- Closes the underside of a bench robot's cast base, behind which lie a motor and live 200 V leads.
- Base: round recess, 180 mm across and 6 mm deep from the foot's face, with a 158 mm opening in its floor. Four M4 threads in that floor, on a 170 mm circle at 45°, 135°, 225° and 315°.
- The foot stands flat on a bench, so nothing may project beyond its face, screw heads included.
- It carries no load, but mustn't bulge or rattle when the base is carried with a hand underneath.
- Taken off whenever the motor is serviced. Indoors and dry, IP40.
- 1,500 a year, as cheap as possible.

A flat disc is all the job needs, so it is laser-cut from 3 mm DC01 sheet and zinc-plated, with no bending and no tool to pay for.

The disc is 179 mm across. That leaves 0.5 mm all round in the recess, enough for a painted casting, while the flat seat behind it closes the gap.

Thickness follows from the recess. Of its 6 mm, the plate takes 3, and an M4 button head takes 2.2, which leaves 0.8 mm above the bench. Three millimetres are also stiff enough for a hand under the 158 mm opening.

Four 4.5 mm holes on the 170 mm circle match the base. Each keeps 2.25 mm of metal to the rim. The pattern is symmetrical, so the plate fits in any of four positions and either way up.

The part in FreeCAD (millimetres):

```python
"""Bottom plate. Its underside lies on z = 0, which in the base is 3 mm above the foot's face; BASE_HOLES counts from that face."""

import math
import FreeCAD as App
import Part
from FreeCAD import Vector


def polar(r, angle):
    return r * math.cos(math.radians(angle)), r * math.sin(math.radians(angle))


def ring(pcd, count, start=0):
    return [polar(pcd / 2, start + 360 * k / count) for k in range(count)]


CLEAR = {3: 3.4, 4: 4.5, 5: 5.5, 6: 6.6, 8: 9, 10: 11}
BOTTOM_T = 3
BASE_HOLES = dict(
    recess=dict(d=180),
    bottom=dict(at=ring(170, 4, 45)),
)

thickness = BOTTOM_T
piece = Part.makeCylinder(BASE_HOLES["recess"]["d"] / 2 - 0.5, thickness)
holes = [Part.makeCylinder(CLEAR[4] / 2, thickness + 2, Vector(x, y, -1)) for x, y in BASE_HOLES["bottom"]["at"]]

result = piece.cut(holes)
Part.show(result)
```
